An air duct stands on the floor of a robot vacuum's chassis, between dust bin and fan. It is open below, and the chassis closes it. Air must not leak in under its edge.

The duct's lower edge is a closed loop, 106 mm wide and 61.7 mm deep on the outside, with a wall of 2.9 mm. Its two front corners have an outside radius of 5.5 mm and the rear ones 22 mm. Screws hold it 1 mm above the flat floor. Ribs on the floor start 2 mm outside the loop at the sides, and their roots have a radius of 1.5 mm.

The pressure inside is up to 0.02 bar below that of the room. The joint is closed once, at assembly, and opened only for repair. Supply 100,000 a year.

What leaks in here is suction lost at the floor, so the whole edge needs an unbroken seal. A one-piece foam gasket does this, die cut from 1.5 mm sheet and glued to the duct before it is screwed down.

In the 1 mm gap the foam is squeezed by a third. That takes up small waves in two moulded faces without lifting the duct off its screws.

The ring follows the wall and stands over it by 0.5 mm on each side, which makes it 3.9 mm wide. The overhang allows for gluing by hand slightly out of place. More on the outside would run up the root radii of the ribs, which leave just 0.5 mm. The outside measures 107 × 62.7 mm, with corners of 6 and 22.5 mm.

CAD program (FreeCAD, mm):

```python
"""Duct seal."""

import math

import FreeCAD as App
import Part
from FreeCAD import Vector

WALL = 3
GASKET_T = 1.5
DUCT = (-53, 53, 84.3, 146)


def duct_plan(inset):
    x, front, rear = DUCT[1] - inset, DUCT[2] + inset, DUCT[3] - inset
    rf, rr = 5.5 - inset, 22 - inset  # front and rear corner radii
    k = 1 - math.sqrt(0.5)  # the middle of a corner's arc, as a share of its radius

    def line(a, b):
        return Part.LineSegment(Vector(*a), Vector(*b)).toShape()

    def arc(a, b, c):
        return Part.Arc(Vector(*a), Vector(*b), Vector(*c)).toShape()

    edges = [
        line((-x + rf, front), (x - rf, front)),
        arc((x - rf, front), (x - k * rf, front + k * rf), (x, front + rf)),
        line((x, front + rf), (x, rear - rr)),
        arc((x, rear - rr), (x - k * rr, rear - k * rr), (x - rr, rear)),
        line((x - rr, rear), (-x + rr, rear)),
        arc((-x + rr, rear), (-x + k * rr, rear - k * rr), (-x, rear - rr)),
        line((-x, rear - rr), (-x, front + rf)),
        arc((-x, front + rf), (-x + k * rf, front + k * rf), (-x + rf, front)),
    ]
    return Part.Face(Part.Wire(edges))


outside = duct_plan(-0.5)
inside = duct_plan(WALL + 0.4)
thick = Vector(0, 0, GASKET_T)

result = outside.extrude(thick).cut(inside.extrude(thick))
Part.show(result)
```
